- Job: central floor of a small quadcopter. Four arms are clamped under it; boards, camera supports and battery deck stand on it.
- Datum: centre of the board stack, nose toward -x, mm.
- Arm screws, M3: (±26.5, ±18.2) from above, (±35.5, ±10) from below.
- Deck posts, M3 from below: (-84.5, ±15.5) and (100, ±10). Four more stand on the arm screws at (±35.5, ±10).
- Boards: 30.5 mm square M3 and 20 mm square M2, centred at x 0 and x 65. The M3 screws at x 0 enter from below.
- Camera supports: tabs 6 x 2.5 mm at (-92, ±10.85) and (-69, ±10.85).
- Propellers sweep 88.9 mm radius about (±96.5, ±111.5).
- Load: 20 N up at each of those rotor axes.
- Cables cross the floor.
- 10,000 a year. First sets check fits on the ground; later ones fly and must be light and stiff.

Everything meets at this floor, so hole positions matter most. One flat plate, drilled and routed from sheet, holds them all. The ground sets use 3 mm phenolic laminate. Flying plates need carbon fibre epoxy of the same thickness, as phenolic is too soft for flight.

The outline is about 205 x 49 mm. It is widest beside the arm screws, where each arm brings in its bending load, and narrow elsewhere to save mass and clear the propellers.

Arm holes are 3.1 mm to limit play; other M3 holes are 3.2 mm. Frame screws get a 0.3 mm lead-in on the side they enter. The tab slots are 6.2 x 2.7 mm with relieved corners, so square tabs seat fully.

Windows at nose and tail remove mass, and an 8 mm hole ahead of the arm roots can pass cables. The edge steps in at the tail bay, leaving 1 mm of wall at the front M3 board holes. That is the plate's thinnest wall.

The part in CadQuery (millimetres):

```python
"""Main plate."""

import math

import cadquery as cq

MAIN_T = 3
CAMERA_T = 2.5
M3_HOLE, M2_HOLE = 3.2, 2.2
ARM_HOLE = 3.1  # close holes for the arm screws
LEAD_IN = 0.3  # on the side from which a screw of the frame enters a hole
OUTER_SCREW = (26.5, 18.2)
INNER_SCREW = (35.5, 10)
NOSE_SCREW = (-84.5, 15.5)
TAIL_SCREW = (100, 10)
STACK_PITCH = 30.5  # standard 30.5 x 30.5 M3 board pattern
MINI_STACK_PITCH = 20  # standard 20 x 20 M2 board pattern
TAIL_BAY_X = 65
CAMERA_GAP = 19.2  # for a standard 19 mm micro camera
CAMERA_Y = (CAMERA_GAP + CAMERA_T) / 2
TAB_L = 6
TAB_END_PLAY, TAB_SIDE_PLAY = 0.2, 0.2  # in all; the slots' width follows the measured sheet
RELIEF_R = 0.8  # the cutter's run-out in square corners
RELIEF_X, RELIEF_Y = 0.75, 0.25  # its centre from the corner, placed so that it spares the ends of tabs and slots
FRONT_TAB_X, REAR_TAB_X = -92, -69
ARM_CORNER = (30, 24.5, 1.5)
NOSE_RECESS = [(-99.5, 0, 20), (-98.5, 6, 1.5), (-101, 8, 1.2)]
NOSE_EDGE = NOSE_RECESS + [(-101, 10.5, 2), (-94, 18.5, 15), (-82.5, 19, 2)]
MAIN_FRONT = [(-78.5, 15.5, 1.5), (-40.5, 17, 1.5)]
MAIN_SIDE = [(9, 16.5, 3), (13, 18.5, 3), (17.5, 19, 6), ARM_CORNER]
TAIL_BAY_STEP = [(50.5, 18, 2), (56, 13.5, 2)]
MAIN_REAR = [(40, 18, 1.5), *TAIL_BAY_STEP, (71, 12, 2), (80.5, 19, 2.5), (86, 13.5, 2)]
TAIL_EDGE = [(101.5, 13, 2.5), (104, 9.5, 2.5), (103, 6, 1.2), (100, 3, 6)]
NOSE_WINDOW = [(-77, 0, 1.5), (-72.5, 6, 1.5), (-64, 6, 1.5), (-59, 0, 1.5)]
TAIL_SLOT = [(54, 0, 1.2), (57.5, 3.3, 1.2), (72.5, 3.3, 1.2), (76, 0, 1.2)]
TAIL_WINDOW = [(78.5, 0, 2), (84.5, 7.5, 2), (93.5, 4.5, 2), (96, 0, 2)]
CABLE_HOLES = [(-49.5, 8), (-25.5, 11.5)]  # x, diameter
ACCESSORY_HOLE = (-56.5, 5)
STACK_SLOT_L, STACK_SLOT_W = 22, 4.5


def mirrored(corners):
    """A closed outline from its side y >= 0."""
    return corners + [(x, -y, r) for x, y, r in reversed(corners) if y]


def both_ends(corners):
    """Corners behind the stack, with their mirror image ahead of it."""
    return [(-x, y, r) for x, y, r in reversed(corners)] + corners


def pair(x, y):
    return [(x, -y), (x, y)]


def four(x, y):
    return pair(-x, y) + pair(x, y)


def square(pitch, x=0):
    return [(x + dx, dy) for dx, dy in four(pitch / 2, pitch / 2)]


def rounded_polygon(corners):
    """A routed outline through corners (x, y, radius)."""
    points = [cq.Vector(x, y, 0) for x, y, _ in corners]
    outline = cq.Workplane("XY")
    for i, (_, _, r) in enumerate(corners):
        corner = points[i]
        back = (points[i - 1] - corner).normalized()
        ahead = (points[(i + 1) % len(points)] - corner).normalized()
        half = back.getAngle(ahead) / 2
        start = corner + back * (r / math.tan(half))
        middle = corner + (back + ahead).normalized() * (r / math.sin(half) - r)
        end = corner + ahead * (r / math.tan(half))
        outline = outline.lineTo(start.x, start.y) if i else outline.moveTo(start.x, start.y)
        outline = outline.threePointArc((middle.x, middle.y), (end.x, end.y))
    return outline.close()


def tab_slots(places):
    """The slots for the tabs of the camera plates, with their corners relieved."""
    length, width = TAB_L + TAB_END_PLAY, CAMERA_T + TAB_SIDE_PLAY
    reliefs = four(length / 2 - RELIEF_X, width / 2 - RELIEF_Y)
    return (
        cq.Workplane("XY")
        .pushPoints(places)
        .rect(length, width)
        .extrude(MAIN_T)
        .pushPoints([(x + dx, y + dy) for x, y in places for dx, dy in reliefs])
        .circle(RELIEF_R)
        .extrude(MAIN_T)
    )


def lead_in_holes(body, face, places, d=M3_HOLE):
    """M3 through holes with a chamfered mouth in the given face."""
    return body.faces(face).workplane(origin=(0, 0, 0)).pushPoints(places).cskHole(d, d + 2 * LEAD_IN, 90)


plate = rounded_polygon(
    mirrored(NOSE_EDGE + MAIN_FRONT + both_ends(MAIN_SIDE) + MAIN_REAR + TAIL_EDGE)
).extrude(MAIN_T)
for window in (NOSE_WINDOW, TAIL_SLOT, TAIL_WINDOW):
    plate = plate.cut(rounded_polygon(mirrored(window)).extrude(MAIN_T))
plate = plate.cut(cq.Workplane("XY").slot2D(STACK_SLOT_L, STACK_SLOT_W).extrude(MAIN_T))
plate = plate.cut(tab_slots(pair(FRONT_TAB_X, CAMERA_Y) + pair(REAR_TAB_X, CAMERA_Y)))

for x, d in CABLE_HOLES:
    plate = plate.faces(">Z").workplane(origin=(0, 0, 0)).pushPoints([(x, 0)]).hole(d)
plate = lead_in_holes(plate, ">Z", four(*OUTER_SCREW), ARM_HOLE)
plate = lead_in_holes(plate, "<Z", four(*INNER_SCREW), ARM_HOLE)
plate = lead_in_holes(plate, "<Z", pair(*NOSE_SCREW) + pair(*TAIL_SCREW) + square(STACK_PITCH))
plate = (
    plate.faces(">Z")
    .workplane(origin=(0, 0, 0))
    .pushPoints(square(STACK_PITCH, TAIL_BAY_X))
    .hole(M3_HOLE)
    .faces(">Z")
    .workplane(origin=(0, 0, 0))
    .pushPoints(square(MINI_STACK_PITCH) + square(MINI_STACK_PITCH, TAIL_BAY_X) + pair(*ACCESSORY_HOLE))
    .hole(M2_HOLE)
)

result = plate
```
